Two tapered roller bearings, 55 × 90 × 23 mm, carry a link on a 55 mm journal. Their outer rings stand against a web in the link, and the web's bore is 82 mm. A slotted nut on the journal clamps the inner rings. We need the piece between those inner rings, so that the nut can be tightened hard without loading the rollers.

Measured from the first ring's inner face, the second lies nominally 47 mm away; bearing tolerances can widen that by up to 0.7 mm. The small ends of the inner rings face your piece and are 63.7 mm across, with the rollers just outside. The finished pivot must have no end play, and the fitters shouldn't need to feel for it. Grease surrounds it. 400 a year.

A plain ring does the job. Its bore of 55.2 mm slides over the journal, and its outside of 63 mm stays within the inner rings' 63.7 mm faces, so it can't touch the rollers. The wall of 3.9 mm takes the nut's force over 724 mm².

No fixed length can suit every pair of bearings. The nominal ring is 47 mm long; the blank is turned with 0.45 mm extra on each end, enough for the 0.7 mm spread. The gap is measured on the bearings it will serve, and the ring is ground to 0.03 mm less. Tightening the nut then closes the last 0.03 mm and takes out the play.

C45 turns and grinds cleanly. The edges have 0.5 mm chamfers, cut deeper on the blank so that they survive grinding.

CAD program (FreeCAD, mm):

```python
"""Triangle spacer."""

import FreeCAD as App
import Part
from FreeCAD import Vector

ELBOW_BEARING = (55, 90, 23)
TRIANGLE_BEARINGS = (212, 282)


def make_triangle_spacer(stock=0):
    """Ground to suit its own two inner rings; stock is the blank's extra length on each end."""
    r = ELBOW_BEARING[0] / 2 + 0.1
    outside = ELBOW_BEARING[0] / 2 + 4
    length = TRIANGLE_BEARINGS[1] - TRIANGLE_BEARINGS[0] - ELBOW_BEARING[2]
    base = Vector(0, 0, -stock)
    spacer = Part.makeCylinder(outside, length + 2 * stock, base)
    spacer = spacer.cut(Part.makeCylinder(r, length + 2 * stock, base))
    rims = [e for e in spacer.Edges if isinstance(e.Curve, Part.Circle)]
    return spacer.makeChamfer(0.5 + stock, rims)


result = make_triangle_spacer()
Part.show(result)
```
